On the 1.5 mm shaft of a small servo motor sits the first gear of the train, driving a steel wheel of 48 teeth, module 0.3, 25 degree pressure angle and a profile shift of -0.5 modules, 8.7 mm away and 1 mm thick. Taking the motor's front face as zero, the wheel lies from 2.3 to 3.3 mm, and the pinion has a round room 4.2 mm across that ends at 4 mm. The motor's pilot reaches to 1 mm and its shaft to 3.6 mm. The ratio is to be 4.8 : 1, the motor stalls at 35 mN m and runs at up to 21,000 rpm in grease, and 3,000 pinions are needed a year.

A ratio of 4.8 to 48 teeth means 10 teeth. At 25 degrees, fewer than about 11 are undercut, so the teeth get a shift of 0.5 modules, which also thickens their roots. The tip is 3.84 mm, which leaves 0.18 mm all round in the room.

The load at stall is 0.035 / 0.0015 = 23 N at the working radius. Over 1 mm of face that is 23 / (1 x 0.3) = 77 MPa before the tooth-form factor, roughly 170 MPa with it, which brass bears at the roots, though not on the flanks, as the last sum shows. C360 cuts cleanly and needs no heat treatment, so the bore stays as reamed.

That bore is 1.48 mm, a press fit on the shaft with no key or screw. Under the tooth roots 0.53 mm of metal remains. The pinion is 2.2 mm long, more than the wheel needs, for a longer grip on the shaft.

The flanks are too soft in brass. Where the pitch circles touch, their radii are 1.5 x sin 25 = 0.63 mm and 7.2 x sin 25 = 3.04 mm, and the tooth force is 23.3 / cos 25 = 25.7 N. By Hertz, brass on steel then bears sqrt(25.7 x 74,000 x (1 / 0.63 + 1 / 3.04) / pi) = 1080 MPa at stall, while C360, with a yield point of 310 MPa, begins to give at about 1.8 x 310 = 560 MPa. Before it is made, the material must change to 42CrMo4, bought quenched and tempered to a yield point of 900 MPa: steel on steel bears 1330 MPa, and this one gives only at about 1620 MPa. It can still be cut and reamed as bought, but the bore must then be 1.49 mm, since steel gives less than brass in the press fit.

The model, in CadQuery:

```python
"""Motor pinion. Its lower end is z = 0, and stands 1.4 mm from the motor's front face."""

import math
import cadquery as cq

STAGES = [(0.3, 10, 48), (0.3, 13, 45), (0.4, 9, 34), (0.5, 10, 33)]  # modules of the stock hobs
PINION_SHIFTS, PINION_TIPS = [0.5, 0.7, 0.55, 0.6], [3.84, 4.83, 4.72, 6.46]  # the tips keep a land of a quarter module
PRESSURE_ANGLE, BACKLASH, ROOT_ROUND = 25, 0.01, 0.3  # each pinion's teeth are thinned by BACKLASH
PRESS = 0.02
GEAR_EDGE = 0.1
MOTOR_PINION_L = 2.2
MOTOR_SHAFT = 1.5


def polar(radius, degrees):
    return radius * math.cos(math.radians(degrees)), radius * math.sin(math.radians(degrees))


def pinion_tip(stage):
    return PINION_TIPS[stage - 1]


def toothed(module, teeth, shift, tip, thinned=BACKLASH):
    """An involute outline with round roots, and one tooth on +X."""
    angle, pitch = math.radians(PRESSURE_ANGLE), module * teeth / 2
    base, root = pitch * math.cos(angle), pitch + module * (shift - 1.25)
    thickness = module * (math.pi / 2 + 2 * shift * math.tan(angle)) - thinned

    def half(radius):
        roll = math.acos(min(1, base / radius))
        return math.degrees(thickness / 2 / pitch + math.tan(angle) - angle - math.tan(roll) + roll)

    foot, step = max(base, root + ROOT_ROUND * module), 360 / teeth
    radii = [foot + (tip / 2 - foot) * (k / 4) ** 1.5 for k in range(5)]
    outline = cq.Workplane("XY").moveTo(*polar(foot, -half(foot)))
    for a in (k * step for k in range(teeth)):
        outline = (
            outline.spline([polar(r, a - half(r)) for r in radii[1:]], includeCurrent=True)
            .threePointArc(polar(tip / 2, a), polar(tip / 2, a + half(tip / 2)))
            .spline([polar(r, a + half(r)) for r in reversed(radii[:-1])], includeCurrent=True)
            .threePointArc(polar(root, a + step / 2), polar(foot, a + step - half(foot)))
        )
    return outline.close()


def pinion_teeth(stage):
    module, teeth, _ = STAGES[stage - 1]
    return toothed(module, teeth, PINION_SHIFTS[stage - 1], pinion_tip(stage))


result = (
    pinion_teeth(1)
    .extrude(MOTOR_PINION_L)
    .faces(">Z")
    .workplane(origin=(0, 0, 0))
    .hole(MOTOR_SHAFT - PRESS)
    .faces("<Z")
    .edges(cq.selectors.NearestToPointSelector((0, 0, 0)))
    .chamfer(GEAR_EDGE)
)
```
